A leg trainer needs a cross foot at the user's end to stop it rocking sideways. Measure from the floor and the middle plane. The frame's rail crosses it at a right angle: a flat oval 30 mm wide and 60 mm high, with edges of 15 mm radius and its underside 14 mm above the floor. The foot stands on two rubber pads, 10 mm high and 26 mm across, with M5 studs. Bought end caps add 20 mm at each end. The wheelchair's front wheels leave 430 mm between them. When a user pulls hard on the grips, the foot carries the whole machine and both legs, about 630 N. Volume is 2,000 a year.

The foot must be low, because the rail's underside is only 14 mm up. A 60 × 20 × 3 mm S355 tube lying flat on 10 mm pads ends 30 mm above the floor. Sawn to 345 mm, it is 385 mm wide with its caps and passes between the chair's wheels.

A milled notch of 15.2 mm radius cradles the rail. It stops 0.9 mm above the tube's lower wall, so that wall runs through whole, and the rail is welded into the notch.

The pads' M5 threads are 155 mm either side of the middle. With 315 N on each, the moment beside the rail is 315 × 0.14 = 44 N m. Over about 2.6 cm³ this is 17 MPa, so the 3 mm wall is ample. It also gives the M5 studs their thread without an insert.

The model, in CadQuery:

```python
"""Rear foot. The origin is on the tube's axis in the middle plane, 20 mm above the floor; Y is up, and Z runs along the tube."""

import cadquery as cq

RAIL_DEEP = 60
RAIL_WIDE = 30
RAIL_HEIGHT = 44
REAR_FOOT = (60, 20, 3, 5)
REAR_FOOT_LONG = 345
REAR_FOOT_Z = 20
REAR_NOTCH_R, REAR_PAD_W = RAIL_WIDE / 2 + 0.2, 155
PAD_STUD = 5

REAR_NOTCH_Y = RAIL_HEIGHT - (RAIL_DEEP - RAIL_WIDE) / 2 - REAR_FOOT_Z + 0.1

wide, high, wall, corner = REAR_FOOT
inside = (
    cq.Workplane("XY")
    .box(wide - 2 * wall, high - 2 * wall, REAR_FOOT_LONG)
    .edges("|Z")
    .fillet(corner - wall)
)
foot = cq.Workplane("XY").box(wide, high, REAR_FOOT_LONG).edges("|Z").fillet(corner).cut(inside)

# the rail lies in this notch
notch = (
    cq.Workplane("YZ")
    .center(REAR_NOTCH_Y + 5, 0)
    .slot2D(10 + 2 * REAR_NOTCH_R, 2 * REAR_NOTCH_R)
    .extrude(wide, both=True)
)
studs = (
    cq.Workplane("XZ")
    .pushPoints([(0, side * REAR_PAD_W) for side in (1, -1)])
    .circle(PAD_STUD / 2)
    .extrude(high)
)

result = foot.cut(notch).cut(studs)
```
